Where a leg of a spraying drone is bolted on, its four M4 bolts pass up through an aluminium beam and a moulded nylon roof only 3 mm thick. This part lies on that roof, under the nuts.

What it has to do:
- Pass the bolts' pull to the nylon walls on both sides of the beam, which is 40 mm wide. From the beam's middle, the outer wall stands 22.3 mm away; the inner wall stands 20 mm away at the machine's front and 28.3 mm at its rear. All but the front's inner wall rise past the roof, so the plate must end short of them, clear of a 1.5 mm root radius. At peak thrust the two bolts farther from the tank may pull 1.7 kN each.
- Fit bolts at ±15.5 mm across and ±24 mm along, with nuts 7 mm across flats.
- Leave free a cable opening in the roof, 19 mm wide and 42 mm long, on the same centre.
- Clear the pier of a cover screw, which stands on the roof in line with the opening: 14 mm wide, from 22 mm off the centre toward the tank.
- Stand occasional damp.

Needed: 12,000 a year.

Nuts straight on 3 mm of nylon would sink in and bend the roof. A 3 mm plate of S500MC, 46.5 mm wide, reaches over the beam's edges: to 20.5 mm from the middle on the outer side, and to 26 mm on the inner. On the outer side the nut's flank is only 1.5 mm from the plate's edge, so the steel has a short lever to bend over.

The inner side is the wider for the machine's rear. An edge 21 mm from the middle would end 7.3 mm short of the inner wall there, and the roof would have to bend. If that side takes its bolt's full pull, the moment is 1,700 × 7.3 / 2 = 6,200 N mm; on 40 mm of 3 mm roof that makes 6,200 / 60 = 103 N/mm², about where moist glass-filled nylon breaks. The edge at 26 mm leaves 2.3 mm of roof and 33 N/mm², and stays 0.8 mm clear of the wall's root radius. At the front it reaches out past the inner wall, which ends at the roof. The steel's lever from the nut's flank is 7 mm on this side. The plate ends 6 mm past the nut, so the pull spreads over only 7 + 7 + 6 = 20 mm of steel. With 20 × 3² / 6 = 30 mm³ that gives 1,700 × 7 / 30 = 397 N/mm², over the 355 of S355, so the plate is of S500MC, which yields at 500.

The outer edge stops at 20.5 mm, since the outer wall's root radius starts at 22.3 − 1.5 = 20.8 mm; at 21 mm it would run 0.2 mm into it. The same plate serves all four legs: one way up at the front right and rear left, turned over at the other two.

The cable opening takes the middle, and the pier stands between it and the tank, so the plate is a fork. Its slot is 21 mm wide, 1 mm clear of the opening on each side, and open toward the tank. The closed end is a bridge 11.5 mm wide, on the side where the bolts pull hardest; it ties the two prongs together. The slot's inner corners have a 7 mm radius.

At 12,000 a year a two-station die pays: it pierces the four 4.5 mm holes, then blanks the outline. Tumbling takes off the burr that could cut a lead, and zinc plating keeps rust away.

CAD program (OpenSCAD, mm):

```openscad
// Beam plate.

$fn = 96;
eps = 0.01;

BEAM_PLATE = [[-26, 20.5], [-30, 33.5], 3];  // S500MC; spreads the leg bolts' pull to the walls of a beam's seat, whose inner one, on -X, stands farther off at the rear
BEAM_PLATE_HOLE = 4.5;
SLOT_W = 19;  // cable way into a beam; the metal stands back from the frame's edge
SLOT_L = 42;
SLOT_MORE = 1;
LEG_BOLTS = [for (x = [-15.5, 15.5], y = [-24, 24]) [x, y]];  // close to the beam's side walls, which take their clamp
CORNER_R = 2;
SLOT_R = 7;

module holes(points, d, start, end) {
    for (p = points)
        translate([p[0], p[1], start - eps])
            cylinder(d = d, h = end - start + 2 * eps);
}

// A fork round the cable slot, open toward the tank.
module beam_plate_outline() {
    inner = BEAM_PLATE[0][0];
    outer = BEAM_PLATE[0][1];
    back = BEAM_PLATE[1][0];
    front = BEAM_PLATE[1][1];
    x = SLOT_W / 2 + SLOT_MORE;
    y = SLOT_L / 2 + SLOT_MORE;

    // outer corners
    offset(r = CORNER_R) offset(delta = -CORNER_R)
        // inner corners, at the slot's end
        offset(r = -SLOT_R) offset(delta = SLOT_R)
            polygon([
                [x, y], [x, back], [outer, back], [outer, front],
                [inner, front], [inner, back], [-x, back], [-x, y]
            ]);
}

module plate() {
    difference() {
        linear_extrude(BEAM_PLATE[2]) beam_plate_outline();
        holes(LEG_BOLTS, BEAM_PLATE_HOLE, 0, BEAM_PLATE[2]);
    }
}

plate();
```
